All the electrics of a countertop machine, about 2 kg, should be wired on the bench and go in from the rear as one unit. They are a supply 215 by 115 mm, drivers of 130 by 90, 96 by 61 and two of 21 by 86, two relays of 53 by 34, a breaker of 36 by 102, and boards of 150 by 100 and 84 by 46. Their fixings, centred on each unit, are four M4 threads 150 by 50 in the supply's case, which take 4 mm of screw at most, and M3 holes elsewhere: 122 by 80, 88 across and 78 up in the drivers, 44 across in the relays, 92 up in the breaker, 140 by 90 with two more midway across in the large board, and 74 by 36 in the small one. The carrier stands on four M4 pillars, 415 apart across and 248 up, which hold it 6.8 off the wall behind. From the lower left pillar, as seen from the machine's front, the rear doorway spans x -15 to 429 and z -15 to 279, earth lugs begin at z 267, and grommets 33 across stand 2 out of the wall behind at (223, 201) and (342, 23); leads pass through both, the heating coil's mains leads through the first. The bay is dry but carries mains; 300 a year.

The listed units cover about 72,000 mm², and wiring needs room between them. A plate of 430 by 266 mm gives 114,000 mm², so they fill 63%. It passes the rear doorway with at least 6 mm to spare at each edge and ends below the earth lugs.

I use 1.2 mm galvanised steel, laser cut and uncoated: in a dry bay the zinc is enough, and bare metal gives the plate's earth stud a sound contact.

Most units are screwed from the doorway's side into pressed-in nuts, and the boards stand on pressed-in pillars, so a driver or board can be changed without taking the plate out. Only the supply, which has threads in its own case, is screwed from behind. Two 38 mm holes clear the grommets. On a bare cut edge the coil's mains leads could chafe, so I line both holes with a notched plastic edge strip for 1.2 mm sheet, about 120 mm a hole, pushed on before wiring. It reaches 4 mm at most over the plate, as the head driver's base begins 5 mm from the upper hole. Four 4.5 mm holes take the screws into the pillars.

The part in FreeCAD (millimetres):

```python
"""Electrical plate. x runs from the machine's left side as seen from its front, z from the floor; the lower left pillar is at x 43, z 61.
The units stand on the +Y side, toward the rear doorway.
Both 38 mm lead holes are lined with a plastic edge strip before wiring."""

import FreeCAD as App
import Part
from FreeCAD import Vector

DEPTH = 438
SKIN = 1.2
PARTITION_Y = DEPTH - 88
CLINCH_HOLE = {3: 4.2, 4: 5.4}
CLEAR = {3: 3.4, 4: 4.5, 5: 5.5, 8: 8.5}
BAY_PLATE = (35, 52, 465, 318)
BAY_BOLTS = [(x, z) for x in (43, 458) for z in (61, 309)]
STANDOFF_H = 8
BAY_Y = PARTITION_Y + STANDOFF_H + SKIN
WAYS, WAY_D = {"mains": (58, 340), "head": (266, 262), "arm": (402, 340), "floor": (385, 84)}, 30
SUPPLY, BREAKER, HEATER_RELAY, HEAD_RELAY, HEATER, HEAD_DRIVER = (195, 115), (58, 226), (118, 200), (279, 205), (172, 271), (338, 282)
STEP_DRIVERS = [(403, 271), (436, 271)]
PLATE_EARTH = (277, 306)
SUPPLY_EARS, BREAKER_EARS = [(a * 75, b * 25) for a in (-1, 1) for b in (-1, 1)], [(0, -46), (0, 46)]
RELAY_EARS, HEATER_EARS = [(-22, 0), (22, 0)], [(a * 61, b * 40) for a in (-1, 1) for b in (-1, 1)]
HEAD_DRIVER_EARS, STEP_EARS = [(-44, 0), (44, 0)], [(0, -39), (0, 39)]
UNIT_BOLTS = [(u + a, v + b) for (u, v), ears in ((BREAKER, BREAKER_EARS), (HEATER_RELAY, RELAY_EARS), (HEAD_RELAY, RELAY_EARS), (HEATER, HEATER_EARS), (HEAD_DRIVER, HEAD_DRIVER_EARS), *((p, STEP_EARS) for p in STEP_DRIVERS)) for a, b in ears]
MAIN_BOARD = (386, 168)
MAIN_HOLES = [(x, y) for x in (-70, 0, 70) for y in (-45, 45)]
GUARD_BOARD = (205, 199)
GUARD_HOLES = [(x, y) for x in (-37, 37) for y in (-18, 18)]
BOARD_BOLTS = [(u - a, v + b) for (u, v), holes in ((MAIN_BOARD, MAIN_HOLES), (GUARD_BOARD, GUARD_HOLES)) for a, b in holes]


def about(centre, offsets):
    return [(centre[0] + a, centre[1] + b) for a, b in offsets]


def drills(d, places):
    """Cylinders along Y through the plate at places (x, z)."""
    return [Part.makeCylinder(d / 2, 3, Vector(x, BAY_Y - 2, z), Vector(0, 1, 0)) for x, z in places]


x0, z0, x1, z1 = BAY_PLATE
plate = Part.makeBox(x1 - x0, SKIN, z1 - z0, Vector(x0, BAY_Y - SKIN, z0))
plate = plate.makeFillet(4, [e for e in plate.Edges if e.BoundBox.YLength > SKIN / 2])

holes = drills(CLEAR[4], BAY_BOLTS + about(SUPPLY, SUPPLY_EARS))
holes += drills(CLINCH_HOLE[3], UNIT_BOLTS + BOARD_BOLTS)
holes += drills(4, [PLATE_EARTH])
holes += drills(WAY_D + 8, [WAYS["head"], WAYS["floor"]])

result = plate.cut(holes)
Part.show(result)
```
